Two clear guard panels, 8 mm thick, meet at an upright seam on each side of a machine. Behind the seam we need a post that holds both edges.

- Length: 2,470 mm as drawn, between two 10 mm end plates, which are welded to it. The plates are screwed to the machine's deck below and its sill above, 2,490 mm apart as drawn. The frame is welded, so that height varies a little.
- Panels: their inner faces are the post's front plane. Each has four M8 screws, 30 mm from the seam, at 90, 810, 1,530 and 2,250 mm above the lower end plate.
- Room: 72 mm inward from the panels. Sideways, the end plates' screw heads begin 56 mm from the seam.
- Load: someone leaning in with 400 N at mid-height.

Four posts a year. No nut can be reached from inside the post.

The post has to be wide enough for two rows of screws, yet shallow. A rectangular S235 tube of 100 × 40 × 6 mm suits, with its wide face to the panels. The screws at ±30 mm land on the flat of that face, the sides stay 6 mm from the end plates' screw heads, and it uses 40 of the 72 mm of depth.

Leaning hardly moves it. Taken as a beam held at its ends, I is about 340,000 mm⁴ with the corners rounded, and 400 N at mid-height gives 1.8 mm and 14.5 MPa.

Since nuts can't be reached, the eight M8 threads are cut straight into the 6 mm wall, in a jig. That is less than one diameter, but enough for guard screws. The tube is sawn 21 mm shorter than the height measured between deck and sill: 20 mm for the end plates, and 1 mm so that the painted post slides in. Shims between the upper plate and the sill fill that gap. The 2,470 mm drawn leaves no gap, so at the drawn height the tube must be 2,469 mm. It is painted after its end plates are welded on.

CAD program (CadQuery, mm):

```python
"""Mullion."""

import cadquery as cq

DECK_Z = 330
CROWN_Z = 2870
SILL_T = 50
GUARD_Z = 1510
MULLION, MULLION_PLATE = (100, 40, 6), (70, 150, 10)  # it stands behind the seam of each side, and holds both panels' edges
MULLION_SCREW_Y = 30
MULLION_LEVELS = (-1080, -360, 360, 1080)
MULLION_Z = DECK_Z + MULLION_PLATE[2]
MULLION_L = CROWN_Z - SILL_T - MULLION_PLATE[2] - MULLION_Z


def rounded_bar(width, depth, length, radius):
    return cq.Workplane("XY").rect(width, depth).extrude(length).edges("|Z").fillet(radius)


def sawn_tube(width, depth, wall, length):
    bore = rounded_bar(width - 2 * wall, depth - 2 * wall, length, wall)
    return rounded_bar(width, depth, length, 2 * wall).cut(bore)


MULLION_TAPS = [(s * MULLION_SCREW_Y, GUARD_Z + z - MULLION_Z) for z in MULLION_LEVELS for s in (-1, 1)]

# sawn to the measured height between deck and sill, less both end plates and 1 mm to slide in; drawn without that 1 mm
mullion = sawn_tube(*MULLION, MULLION_L)
taps = (
    cq.Workplane("XZ", origin=(0, -MULLION[1] / 2, 0))
    .pushPoints(MULLION_TAPS)
    .circle(8 / 2)
    .extrude(-MULLION[2])
)

result = mullion.cut(taps)
```
